A printed lip runs under the front and rear covers of a sidewalk robot, and each end of it needs a support that comes off with it from outside. Heights are from the ground, x and y from the robot's centre, at the front right corner. The lip's seat faces down at 191 and takes two 3.5 mm tapping screws from below at x 47 and 69, y −286; the hollow beneath is 67 wide about x 58 and ends at y −293. Behind stands a 10 mm aluminium post with its face at y −271, 66 wide and reaching down to 153, with M6 threads at x 33 and 83, height 163. A push of up to 500 N on the lip arrives from the front. Road spray reaches it, and 400 are needed a year.

Two faces at right angles, one screwed from below and one from the front, make a simple angle. It is cut by laser from 3 mm 5052, folded once with a 3.75 mm inside radius and anodised.

The upright leaf lies flat on the post, so a push from the front goes into the post's face and hardly loads the two M6 screws. It is 38 mm high and has two 6.6 mm holes, whose play lets the lip be lined up with the cover before tightening.

The shelf's top is at 191 and reaches 21.5 mm out from the post. Its two 4 mm holes lie 15 mm out, past the bend, where the screw heads find flat metal, and 6.5 mm from the edge. At 66 mm the bracket is as wide as the post and leaves 0.5 mm on each side in the lip's hollow.

CAD program (FreeCAD, mm):

```python
"""Bumper bracket, drawn lying on its back.

x runs from the bracket's middle (58 from the robot's centre), y is the height from the ground,
and z runs forward from the post's face (y -271 on the robot). So UP here points forward, and AFT points up.
"""

import math
import FreeCAD as App
import Part
from FreeCAD import Vector

WALL = 3
BUMPER_Y = 271
BUMPER_Z = 153
BUMPER_W = 66
BUMPER_SCREW_Z = 163
BUMPER_SCREW_PITCH = 50
UP = Vector(0, 0, 1)
AFT = Vector(0, 1, 0)
CLEAR = {3: 3.4, 4: 4.5, 5: 5.5, 6: 6.6, 8: 8.4}

BUMPER_SCREWS = [(s * BUMPER_SCREW_PITCH / 2, BUMPER_SCREW_Z) for s in (-1, 1)]
CHIN_SHELF_Z, CHIN_SCREW_Y = 191, 286
CHIN_SCREWS = [(dx, CHIN_SCREW_Y - BUMPER_Y) for dx in (-11, 11)]


def bend_radius(t):
    """The least inside radius of 5052-H32."""
    return t * (1 if t < 3 else 1.25 if t < 6 else 1.5)


def folded(reach, t):
    """The section of the bent sheet, at the bracket's low x side."""
    x = -BUMPER_W / 2
    r = bend_radius(t)
    bend_y, bend_z = CHIN_SHELF_Z - t - r, t + r

    def line(a, b):
        return Part.LineSegment(Vector(x, *a), Vector(x, *b)).toShape()

    def bend(radius):
        d = radius * math.sqrt(0.5)
        return Part.Arc(
            Vector(x, bend_y + radius, bend_z),
            Vector(x, bend_y + d, bend_z - d),
            Vector(x, bend_y, bend_z - radius),
        ).toShape()

    return Part.Face(Part.Wire([
        line((CHIN_SHELF_Z, reach), (CHIN_SHELF_Z, bend_z)),
        bend(r + t),
        line((bend_y, 0), (BUMPER_Z, 0)),
        line((BUMPER_Z, 0), (BUMPER_Z, t)),
        line((BUMPER_Z, t), (bend_y, t)),
        bend(r),
        line((CHIN_SHELF_Z - t, bend_z), (CHIN_SHELF_Z - t, reach)),
        line((CHIN_SHELF_Z - t, reach), (CHIN_SHELF_Z, reach)),
    ]))


def make_bumper_bracket():
    reach = CHIN_SCREW_Y + 6.5 - BUMPER_Y
    part = folded(reach, WALL).extrude(Vector(BUMPER_W, 0, 0))
    holes = [Part.makeCylinder(CLEAR[6] / 2, WALL, Vector(x, y, 0), UP) for x, y in BUMPER_SCREWS]
    holes += [Part.makeCylinder(4 / 2, WALL, Vector(x, CHIN_SHELF_Z - WALL, z), AFT) for x, z in CHIN_SCREWS]
    return part.cut(holes)


result = make_bumper_bracket()
Part.show(result)
```
